Two arms carry the hinged roof of a mower's dock; design the left one. A mirrored arm is needed on the right. Each: 20,000 a year, outdoors.

Datum: the hinge axis, y to the rear, z up, x outward from the arm's inner face.

- Hinge: a flanged bush, 10 mm outside, at (0, 0).
- Stop: a fixed 8 mm pin, 36 mm from the hinge at y 35.9, z -3.1. The arm must rest on it with the roof closed, and again after opening by 88 degrees.
- Cross rod between the arms: M6 screw at y 45, z 40.
- Roof: three bosses facing down, for 4.8 mm screws, all at x 25, with faces at (y, z) = (115, 110), (165, 134) and (335, 142).

Near the hinge there is about 7 mm of room outward, and none inward. The roof's weight gives 3.5 N m about the hinge per arm, so 97 N at the stop.

All interfaces but the roof's lie in one upright plane, so a flat sheet with folded tabs does the whole job. I use 3 mm mild steel S235, blanked, folded and dip-painted. The same blank, folded the other way, makes the right arm.

The stop needs no extra piece. The arm's edge forms a mouth round the pin: one side lies on it from above when the roof is closed, the other meets it from below after 88 degrees. Each side is set 4 mm off the line through the hinge, half the pin's thickness.

Three tabs, 24 mm wide, fold outward and reach 36 mm from the inner face. Their tops meet the bosses. Holes of 6 mm for 4.8 mm screws take up scatter of folds and moulding. The bends have an inner radius of 3 mm, equal to the sheet.

Between the hinge and the rear tab, the arm is 18 mm deep at its shallowest. Even the full moment there would give 3,500 / (3 × 18² / 6) = 22 MPa.

CAD program (OpenSCAD, mm):

```openscad
// Left arm, in the dock's frame: the brief's datum, on the hinge axis at the arm's inner face, lies at (116, 185, 250) here; the axes point the same ways.

$fn = 180;
eps = 0.1;

HINGE_Y = 185;
HINGE_Z = 250;
ROOF_OPEN = 88;
STOP_REACH = 36;
STOP_ANGLE = -5;
HINGE_PIN_D = 8;
BUSH_D = 10;
ARM_X = 116;
ARM_T = 3;
ARM_TAB = 24;
CROSS_ROD = [230, 290];
ARM_SCREWS = [[141, 300, 360], [141, 350, 384], [141, 520, 392]];

function polar(radius, degrees, centre = [0, 0]) =
    centre + radius * [cos(degrees), sin(degrees)];

function unit(v) = v / norm(v);

// The points of an arc of radius r that rounds the corner p between a and b.
function corner(a, p, b, r) =
    let (
        u = unit(a - p),
        v = unit(b - p),
        half = acos(u * v) / 2,
        centre = p + unit(u + v) * r / sin(half),
        from = p + u * r / tan(half) - centre,
        start = atan2(from[1], from[0]),
        sweep = sign(cross(v, u)) * (180 - 2 * half),
        steps = max(2, ceil($fn * abs(sweep) / 360))
    )
    [for (i = [0 : steps]) polar(r, start + sweep * i / steps, centre)];

// A closed outline through corners [x, y, radius], anticlockwise.
module outline(points) {
    n = len(points);
    spots = [for (p = points) [p[0], p[1]]];
    polygon([
        for (i = [0 : n - 1])
            each points[i][2] > 0
                ? corner(spots[(i + n - 1) % n], spots[i], spots[(i + 1) % n], points[i][2])
                : [spots[i]]
    ]);
}

// A side view (y, z), carried across from x0 to x1.
module across(x0, x1) {
    translate([x0, 0, 0])
        rotate([90, 0, 90])
            linear_extrude(x1 - x0)
                children();
}

// A place [y, z] out along a ray from the hinge, and to its left.
function from_hinge(degrees, out, aside = 0) =
    polar(aside, degrees + 90, polar(out, degrees, [HINGE_Y, HINGE_Z]));

ARM_OUTLINE = [
    concat(from_hinge(STOP_ANGLE - ROOF_OPEN, STOP_REACH + 6, -19), 8),
    concat(from_hinge(STOP_ANGLE - ROOF_OPEN, STOP_REACH + 6, -HINGE_PIN_D / 2), 2),
    concat(from_hinge(STOP_ANGLE - ROOF_OPEN, 19, -HINGE_PIN_D / 2), 3),
    concat(from_hinge(STOP_ANGLE, 19, HINGE_PIN_D / 2), 3),
    concat(from_hinge(STOP_ANGLE, STOP_REACH + 12, HINGE_PIN_D / 2), 6),
    [300, 320, 60], [362, 351, 60], [540, 371, 4], [540, 386, 2], [480, 386, 20], [440, 378, 20],
    [326, 378, 3], [320, 354, 2], [278, 354, 6], [226, 303, 30], [168, 259, 10]
];
ARM_HOLES = [[HINGE_Y, HINGE_Z, BUSH_D], [CROSS_ROD[0], CROSS_ROD[1], 6.6]];
ARM_TAB_END = 152;

module tab(y, z) {
    translate([0, y + ARM_TAB / 2, 0])
        rotate([90, 0, 0])
            linear_extrude(ARM_TAB)
                outline([
                    [ARM_X, z - 3 * ARM_T, 0],
                    [ARM_X + ARM_T, z - 3 * ARM_T, 0],
                    [ARM_X + ARM_T, z - ARM_T, ARM_T],
                    [ARM_TAB_END, z - ARM_T, 0],
                    [ARM_TAB_END, z, 0],
                    [ARM_X, z, 2 * ARM_T]
                ]);
}

module arm() {
    difference() {
        union() {
            across(ARM_X, ARM_X + ARM_T)
                outline(ARM_OUTLINE);
            for (s = ARM_SCREWS)
                tab(s[1], s[2]);
        }
        for (s = ARM_SCREWS)
            translate([s[0], s[1], s[2] - 5])
                cylinder(d = 6, h = 6);
        for (h = ARM_HOLES)
            across(ARM_X - eps, ARM_X + ARM_T + eps)
                translate([h[0], h[1]])
                    circle(d = h[2]);
    }
}

arm();
```
